A lifting carriage runs in two box uprights. On each side one flat piece reaches in through a slit, carries the rollers and holds the fork; 120 a year.

Datum: the upright's centre, forward positive, and the fork's underside.
- Upright: inside 24 wide × 44 deep, with a 9 mm slit in front.
- Steel fork (to 40 mm up) and post above it (to 240), both with their rear face 31 mm forward.
- Guide rollers, 42.6 mm, on both sides of the piece, on 10 mm pins at heights 25, 70, 240 and 285.
- Side rollers, 22.6 × 20 mm, on 4 mm pins that lie fore and aft, at heights -10 and 205; 660 N at each height.
- The payload bends each piece forward with 240 N m when the mast is upright, and backward with 310 N m when it lies back on stairs of 35 degrees. The loaded fork must be level despite the rollers' play.
- Lowest position: floor 46 mm below the datum, and a 30 mm high foot from 25 mm forward.
- Highest: its top meets a stop 1,736 mm above the floor, with the fork at 1,400 or more.

The slit limits thickness. At 6 mm the plate has 1.5 mm on each side, more than the side rollers' 0.7 mm of play, so it never rubs. Its depth runs from -17 to 31 mm. With a pin hole that section sees at most 310 N m / 1,933 mm³ = 160 MPa, so S355 is ample.

The guide rollers have 1.4 mm of play. With the mast upright, the load pulls the upper ones forward and pushes the lower ones back, so their holes are set 0.7 mm forward and 0.7 mm back. The fork then sits level under load. On stairs the load takes up the play the other way: the piece tips back 0.6 degrees, and only the rollers at 25 and 285 bear, with up to 640 N each.

Side rollers turn in windows in the plate, on pins in holes drilled from the rear edge. A tail reaches 32 mm down inside the upright for the lower one. In front, a horn only 13 mm deep is welded under the fork's heel and clears the foot. The top at 310 mm lets the fork reach 1,426 mm. A slot between the roller groups saves 80 g.

The outline is laser cut; pin holes are reamed for a press fit.

CAD program (FreeCAD, mm):

```python
"""Blade, lying flat: x is forward and y up from the brief's datum, z runs through the thickness from one face."""

import math

import FreeCAD as App
import Part
from FreeCAD import Vector

RIGHT = Vector(1, 0, 0)
DOWN = Vector(0, 0, -1)
UP = Vector(0, 0, 1)
HEAVY_PLATE = 6
UPRIGHT_W = 30
UPRIGHT_WALL = 3
FORK_Y = 31
FORK_H = 40
POST_L = 200
GUIDE_PLAY = 1.4  # takes up the tolerances of the slit and welded uprights
GUIDE_PIN_D = 10
GUIDE_SHIFT = GUIDE_PLAY / 2  # the pins are staggered, so that the loaded fork is level
GUIDES = ((-GUIDE_SHIFT, 25), (-GUIDE_SHIFT, 70), (GUIDE_SHIFT, 240), (GUIDE_SHIFT, 285))  # in tandem with the mast upright: 300 N on a roller at the rated load; on stairs only the outermost bear, with up to 640 N
SIDE_ROLLER_D, SIDE_ROLLER_L, SIDE_PIN_D, SIDE_PIN_L = UPRIGHT_W - 2 * UPRIGHT_WALL - GUIDE_PLAY, 20, 4, 35
SIDE_ROLLER_Y, SIDE_ROLLER_ZS = 0.5, (-10, 205)  # the strap pulls off centre: 660 N at each height at the rated load
BLADE_H, BLADE_BACK, BLADE_TAIL = 310, -17, (21, -32)
BLADE_SLOT, BLADE_SLOT_AT = (85, 22), (6, 138)
HORN_L, HORN_H = 46, 13  # the blade's horn, welded under the fork's heel


def outline(corners):
    """A polygon from (x, y, corner radius)."""
    points = [Vector(x, y, 0) for x, y, r in corners]
    bends = []
    for i, (x, y, r) in enumerate(corners):
        p = points[i]
        if not r:
            bends.append((p, p, p))
            continue
        u = (points[i - 1] - p).normalize()
        v = (points[(i + 1) % len(points)] - p).normalize()
        half = u.getAngle(v) / 2
        t = r / math.tan(half)
        middle = p + (u + v).normalize() * (r / math.sin(half) - r)
        bends.append((p + u * t, middle, p + v * t))
    edges = []
    for i, (start, middle, end) in enumerate(bends):
        edges.append(Part.LineSegment(bends[i - 1][2], start).toShape())
        if corners[i][2]:
            edges.append(Part.Arc(start, middle, end).toShape())
    return Part.Face(Part.Wire(edges))


def rounded_rectangle(x, y, length, width, r):
    a, b = length / 2, width / 2
    return outline([(x - a, y - b, r), (x + a, y - b, r), (x + a, y + b, r), (x - a, y + b, r)])


def upright_slot(x, y, length, width):
    r = width / 2
    h = length / 2 - r
    return Part.Face(Part.Wire([
        Part.LineSegment(Vector(x + r, y - h, 0), Vector(x + r, y + h, 0)).toShape(),
        Part.Arc(Vector(x + r, y + h, 0), Vector(x, y + h + r, 0), Vector(x - r, y + h, 0)).toShape(),
        Part.LineSegment(Vector(x - r, y + h, 0), Vector(x - r, y - h, 0)).toShape(),
        Part.Arc(Vector(x - r, y - h, 0), Vector(x, y - h - r, 0), Vector(x + r, y - h, 0)).toShape(),
    ]))


def cut_holes(piece, holes):
    """Cuts drilled and reamed holes, given as (mouth, direction, diameter, depth), into the piece."""
    for at, along, d, depth in holes:
        r = d / 2
        piece = piece.cut(Part.makeCylinder(r, depth, at, along))
        piece = piece.cut(Part.makeCone(r, 0, 0.6 * r, at + along * depth, along))
    return piece


BLADE_OUTLINE = [(BLADE_BACK, BLADE_TAIL[1], 4), (*BLADE_TAIL, 4), (BLADE_TAIL[0], -HORN_H, 2), (FORK_Y + HORN_L, -HORN_H, 8), (FORK_Y + HORN_L, 0, 0), (FORK_Y, 0, 0),
                 (FORK_Y, FORK_H + POST_L - 5, 0), (-BLADE_BACK, BLADE_H, 6), (BLADE_BACK, BLADE_H, 6)]
BLADE_HOLES = [(Vector(y, z, HEAVY_PLATE), DOWN, GUIDE_PIN_D - 0.02, HEAVY_PLATE + 4) for y, z in GUIDES]
BLADE_EDGE_HOLES = [(Vector(BLADE_BACK, z, HEAVY_PLATE / 2), RIGHT, SIDE_PIN_D - 0.02, SIDE_PIN_L + 2) for z in SIDE_ROLLER_ZS]

blade = outline(BLADE_OUTLINE).extrude(UP * HEAVY_PLATE)
for z in SIDE_ROLLER_ZS:
    window = rounded_rectangle(SIDE_ROLLER_Y, z, SIDE_ROLLER_L + 0.6, SIDE_ROLLER_D + 3, 1)
    blade = blade.cut(window.extrude(UP * HEAVY_PLATE))
blade = blade.cut(upright_slot(*BLADE_SLOT_AT, *BLADE_SLOT).extrude(UP * HEAVY_PLATE))
blade = cut_holes(blade, BLADE_HOLES + BLADE_EDGE_HOLES)

result = blade
Part.show(result)
```
